Link a cylinder's piston rod to the driver of a slide. The slide's line may be half a millimetre off the cylinder's, and the piston rod must not feel it.

Datum is this part's end at the cylinder. There the piston rod offers an M10 × 1.25 thread, 15.5 mm long beyond its lock nut. The driver has a web from 114.5 to 133.5 mm with a 14.5 mm hole; behind the web is a 20 mm bore, in front a recess 27 mm wide and 6 mm deep. Another cylinder stands at 152 mm.

Forces are 483 N pushing and 415 N pulling, half a million times a year, with hardly any lost motion. Bellows hide the middle once it is installed, so the driver's end must be tightened from the front. Quantity: 24 a year.

To push and pull without guiding, the rod must be trapped lengthwise but loose sideways. Its neck is 13 mm thick in the 14.5 mm hole, which gives 0.75 mm to every side. It is 19.2 mm long in a 19 mm web, so the end play is 0.2 mm. A thick washer and lock nut go tight against the neck's end, not against the web.

The body is 18 mm bright C45 bar, left as bought, with only its ends turned. Its shoulder bears on the web over about 62 mm², so 483 N gives 8 MPa.

The front ends in an M10 stud, 151 mm from the datum and 1 mm clear of the next cylinder. A 5 mm hexagon socket in its end lets a key hold the rod while the nut is tightened.

At the other end is a thread 20 mm deep. Two flats, 15 mm across, lie beyond that hole, in solid metal, for locking the rod on the bare cylinder.

The part in OpenSCAD (millimetres):

```openscad
/*
Push rod. Its end at the cylinder is at x = 0, and it runs toward -x.

DRIVER_REAR, DRIVER_FRONT and PUSH_ROD_X are counted from the cylinder's front face instead.
*/

$fn = 96;
eps = 0.01;

EDGE = 0.5;  // chamfer on milled and turned edges
LEAD = 0.4;  // chamfer at the mouth of a hole
DRILL_POINT = 140;
THIN_NUT_H = 5;

INFEED_STROKE = 60;
INFEED_ROD_OUT = 6;
ROD_THREAD = 10;
ROD_PITCH = 1.25;
THREAD_SPARE = 1.5;
TRAVEL = 54;  // the slide's travel as set, shorter than the cylinder's stroke
HOME = (INFEED_STROKE - TRAVEL) / 2;  // so far the piston stays from the stroke's ends
DRIVER_REAR = -95;
DRIVER_L = 60;
PUSH_ROD_D = 18;
PUSH_ROD_SINK = 35;
PUSH_ROD_OUT = 11.5;
NECK_D = 13;
NECK_END_PLAY = 0.2;
// a key holds the rod while its nut is tightened
STUD_KEY = 5;
STUD_KEY_DEPTH = 5;
STUD_PILOT_DEPTH = 7;
WASHER_SEAT_DEPTH = 6;
PUSH_ROD_AF = 15;
PUSH_ROD_FLATS = [28, 42];
SOCKET_THREAD_L = 20;
DRIVER_FRONT = DRIVER_REAR - DRIVER_L;
PUSH_ROD_X = -HOME - INFEED_ROD_OUT - THREAD_SPARE - THIN_NUT_H;
PUSH_ROD_SHOULDER = PUSH_ROD_X - DRIVER_REAR + PUSH_ROD_SINK - NECK_END_PLAY;
PUSH_ROD_NECK_END = PUSH_ROD_X - DRIVER_FRONT - WASHER_SEAT_DEPTH;
PUSH_ROD_L = PUSH_ROD_X - DRIVER_FRONT + PUSH_ROD_OUT;

// length of the drill's point
function point(drill) = drill / 2 / tan(DRILL_POINT / 2);

// The modules below have the rod's axis along z, with its end at the cylinder at z = 0.

module push_rod_body() {
    body = PUSH_ROD_D / 2;
    neck = NECK_D / 2;
    stud = ROD_THREAD / 2;
    rotate_extrude()
        polygon([
            [0, 0], [body - EDGE, 0], [body, -EDGE],
            [body, EDGE - PUSH_ROD_SHOULDER], [body - EDGE, -PUSH_ROD_SHOULDER],
            [neck, -PUSH_ROD_SHOULDER], [neck, -PUSH_ROD_NECK_END],
            [stud, -PUSH_ROD_NECK_END], [stud, 2 * EDGE - PUSH_ROD_L],
            [stud - 2 * EDGE, -PUSH_ROD_L], [0, -PUSH_ROD_L]
        ]);
}

module spanner_flats() {
    for (side = [1, -1])
        translate([0, side * (PUSH_ROD_AF + PUSH_ROD_D) / 2, -(PUSH_ROD_FLATS[0] + PUSH_ROD_FLATS[1]) / 2])
            cube([PUSH_ROD_D + 2, PUSH_ROD_D, PUSH_ROD_FLATS[1] - PUSH_ROD_FLATS[0]], center = true);
}

// tapped hole for the piston rod
module rod_socket() {
    r = ROD_THREAD / 2;
    drill = round(10 * (ROD_THREAD - ROD_PITCH + 0.01)) / 10;
    depth = ceil(2 * (SOCKET_THREAD_L + 2 * ROD_PITCH)) / 2;  // at the drill's full diameter
    rotate_extrude()
        polygon([
            [0, eps], [r + LEAD + eps, eps], [r, -LEAD],
            [r, -SOCKET_THREAD_L], [drill / 2, -SOCKET_THREAD_L],
            [drill / 2, -depth], [0, -depth - point(drill)]
        ]);
}

// socket for the key, with its pilot hole
module key_socket() {
    drill = STUD_KEY + 0.1;
    translate([0, 0, -PUSH_ROD_L]) {
        rotate_extrude()
            polygon([
                [0, -eps], [drill / 2, -eps], [drill / 2, STUD_PILOT_DEPTH],
                [0, STUD_PILOT_DEPTH + point(drill)]
            ]);
        translate([0, 0, -eps])
            rotate(90)
                cylinder(r = STUD_KEY / 2 / cos(30), h = STUD_KEY_DEPTH + eps, $fn = 6);
    }
}

rotate([0, 90, 0])
    difference() {
        push_rod_body();
        spanner_flats();
        rod_socket();
        key_socket();
    }
```
